In a hand-pumped press for coin cells (300 a year), this fixed upper tool curls the can's rim to a 0.8 mm radius on cells 20 mm across, while a core below pushes them up with as much as 19.6 kN. It hangs from the flat face of a die body 45 mm across, which has a 30 mm bore, 10 mm deep with a 0.5 mm chamfer; from that face, the cup's mouth lies 6.5 mm down and meets a sprung ring of 20.05 mm bore, the can's rim comes to rest 4.7 mm down, and an ejector's 21.5 mm flange rests 9.5 mm up, with its 17.4 mm foot sliding in the cup. The cell's cap is 16.5 mm across, the dies may stand 0.2 mm off line, and electrolyte splashes are wiped off with ethanol.

The curl is made where a 20.05 mm bore, 1.8 mm deep, runs through a 0.8 mm radius into its shoulder. That shoulder has at most 75 mm² between 20.05 and 17.5 mm, so it sees 19.6 kN / 75 mm² = 261 MPa while the rim slides over it. I therefore turn the cup from 440C, harden it and grind it; being stainless, it also stands the electrolyte.

A 0.3 mm chamfer at the mouth takes in a cell that arrives 0.2 mm off line. Above the shoulder, the 17.5 mm bore clears the cap by 0.5 mm all round and guides the ejector's foot.

A 41 mm flange carries the force into the die body: 19.6 kN over 565 mm² is 35 MPa. The shank is 30.04 mm, a press fit, and 9.5 mm long, so it ends 0.5 mm short of the bore's floor and the flange seats first. An undercut at its root lets the grinding wheel run out.

The model, in CadQuery:

```python
"""Sealing cup. The radius at the end of its bore curls the can's rim over the gasket.

z runs up from the cup's mouth, so the die body's face lies at z = 6.5.
"""

from math import radians, tan
import cadquery as cq

SLIP = 0.05
WIDE_TIGHT = 0.04  # interference, on the diameter
EDGE = 0.5  # chamfer
FINE_EDGE = 0.3
UNDERCUT_DEPTH = 0.3  # DIN 509 E
UNDERCUT_W = 2.5
UNDERCUT_R = 0.6
UNDERCUT_ANGLE = 15
CELL_D = 20
CRIMP_R = 0.8  # curls the can's rim
NEST_D = CELL_D + SLIP
UPPER_Z = 214
CUP_D = 41
CUP_Z = 207.5
CUP_LIP_D = 26
CUP_LIP_H = 2
NOSE_EDGE = 1
CUP_SHANK_D = 30
CUP_SHANK_L = 9.5
CUP_DEPTH = 1.8
CUP_BORE = 17.5
CUP_TOP = UPPER_Z + CUP_SHANK_L


def undercut(body, d, shoulder):
    """Cuts the grinding wheel's run-out at a shoulder; the ground shank lies above it."""
    root, end = d - 2 * UNDERCUT_DEPTH, shoulder + UNDERCUT_W
    ramp = UNDERCUT_DEPTH / tan(radians(UNDERCUT_ANGLE))
    groove = (
        cq.Workplane("XZ")
        .polyline([(d / 2, shoulder), (root / 2, shoulder), (root / 2, end - ramp), (d / 2, end)])
        .close()
        .revolve(360, (0, 0, 0), (0, 1, 0))
    )
    return rims(body.cut(groove), (root, shoulder)).fillet(UNDERCUT_R)


def rims(body, *circles):
    """The round edges at each (diameter, z)."""
    return body.edges("%CIRCLE").filter(
        lambda edge: any(
            abs(2 * edge.radius() - d) < 1e-3 and abs(edge.Center().z - z) < 1e-3 for d, z in circles
        )
    )


height, shank = CUP_TOP - CUP_Z, CUP_SHANK_D + WIDE_TIGHT
shoulder = UPPER_Z - CUP_Z

cup = (
    cq.Workplane("XY")
    .circle(CUP_LIP_D / 2)
    .extrude(CUP_LIP_H)
    .faces(">Z")
    .workplane()
    .circle(CUP_D / 2)
    .extrude(shoulder - CUP_LIP_H)
    .faces(">Z")
    .workplane()
    .circle(shank / 2)
    .extrude(height - shoulder)
    .faces("<Z")
    .workplane()
    .cboreHole(CUP_BORE, NEST_D, CUP_DEPTH)
)
cup = rims(cup, (NEST_D, CUP_DEPTH)).fillet(CRIMP_R)
cup = rims(cup, (CUP_LIP_D, CUP_LIP_H)).fillet(EDGE)
cup = rims(cup, (CUP_D, CUP_LIP_H)).chamfer(NOSE_EDGE)
cup = rims(cup, (NEST_D, 0), (CUP_LIP_D, 0)).chamfer(FINE_EDGE)
cup = rims(cup, (shank, height), (CUP_BORE, height)).chamfer(EDGE)
cup = undercut(cup, shank, shoulder)

result = cup
```
